One motor of our robot's wrist drive stands too far from its shaft for a single pair of gears. Design the gear that runs between them.

The motor's pinion has 45 teeth and its centre is 90 mm below yours. The driven wheel has 70 teeth and sits 115 mm above, on the same straight line. Both are spur gears of module 2, 20° pressure angle, hardened.

Your gear turns on a fixed pin of 20 mm. Between the pin's shoulder and its circlip there are 26 mm. Measured from the shoulder, the pinion's teeth run from 2 to 24 mm and the wheel's from 3 to 23 mm. Two sealed ball bearings, 20 × 42 × 12, are already in the parts store.

The motor gives 20 Nm, 60 Nm at peak, in both directions at up to 3000 rpm. The room is packed with grease. Yearly need: 400.

A centre distance of 90 mm at module 2 leaves 45 teeth for this gear. At peak each mesh pushes with 60 / 0.045 = 1.33 kN. The three centres lie in line, so the two pushes add to 2.7 kN on the pin, and the separating forces cancel.

A tooth of an idler is bent both ways in every turn. The stress is 1330 / (20 × 2 × 0.40) = 83 MPa, which is modest for case-hardened 16MnCr5. The flanks are hardened to 60 HRC, 0.5 mm deep, to run against hardened mates.

The teeth fill the whole 26 mm, so they overlap the pinion by 2 mm and the wheel by 3 mm at each end. Small errors in axial position then don't narrow the mesh.

The bearings press into a seat at each end. A rib 2 mm wide, bored to 37 mm, keeps their outer rings apart. The blank is turned and hobbed, and the seats are ground after hardening.

The model, in FreeCAD:

```python
"""Idler."""

import math
import FreeCAD as App
import Part
from FreeCAD import Vector

Z = Vector(0, 0, 1)
PRESS = 0.02
LEAD = 0.8
MODULE, BACKLASH = 2, 0.2
PINION_TEETH = 45
SEAT_6004 = 42 - PRESS
WIDTH = 26


def polar(r, angle, z=0):
    return Vector(r * math.cos(math.radians(angle)), r * math.sin(math.radians(angle)), z)


def turned(profile):
    """A profile (radius, height) revolved about z, with its seam on -x."""
    points = [Vector(-r, 0, z) for r, z in profile]
    return Part.Face(Part.makePolygon(points + points[:1])).revolve(Vector(0, 0, 0), Z, 360)


def flank(teeth, module, backlash, count=6):
    """Points (radius, angle from the tooth's middle in degrees) up an involute flank, from the root or the base circle."""
    pitch, pressure = module * teeth / 2, math.radians(20)
    base, involute = pitch * math.cos(pressure), lambda a: math.tan(a) - a
    low, half = max(base, pitch - 1.25 * module), (math.pi * module - backlash) / (4 * pitch) + involute(pressure)
    radii = [low + (pitch + module + 0.1 - low) * (k / (count - 1)) ** 1.5 for k in range(count)]
    return [(r, math.degrees(half - involute(math.acos(min(base / r, 1))))) for r in radii]


def spline(points):
    curve = Part.BSplineCurve()
    curve.interpolate(points)
    return curve.toShape()


def tooth_gaps(teeth, low, high):
    """The gaps of a spur gear that has a tooth on +x."""
    side, step = flank(teeth, MODULE, BACKLASH), 360 / teeth
    right = [polar(r, a, low) for r, a in side]
    left = [polar(r, step - a, low) for r, a in side]
    outline = Part.Wire([
        spline(right),
        Part.Arc(right[-1], polar(side[-1][0] + 0.5, step / 2, low), left[-1]).toShape(),
        spline(left[::-1]),
        Part.LineSegment(left[0], right[0]).toShape(),
    ])
    gap = Part.Face(outline).extrude(Z * (high - low))
    return [gap.rotated(Vector(0, 0, 0), Z, k * step) for k in range(teeth)]


tip_r = MODULE * (PINION_TEETH + 2) / 2
seat_r, shoulder_r = SEAT_6004 / 2, 37 / 2

outside = [(tip_r - LEAD, 0), (tip_r, LEAD), (tip_r, WIDTH - LEAD), (tip_r - LEAD, WIDTH)]
inside = [
    (seat_r + LEAD, 0), (seat_r, LEAD), (seat_r, 12),
    (shoulder_r + LEAD, 12), (shoulder_r, 12 + LEAD), (shoulder_r, 14 - LEAD), (shoulder_r + LEAD, 14),
    (seat_r, 14), (seat_r, WIDTH - LEAD), (seat_r + LEAD, WIDTH),
]

wheel = turned(outside + inside[::-1])
wheel = wheel.cut(tooth_gaps(PINION_TEETH, -1, WIDTH + 1))

result = wheel
Part.show(result)
```
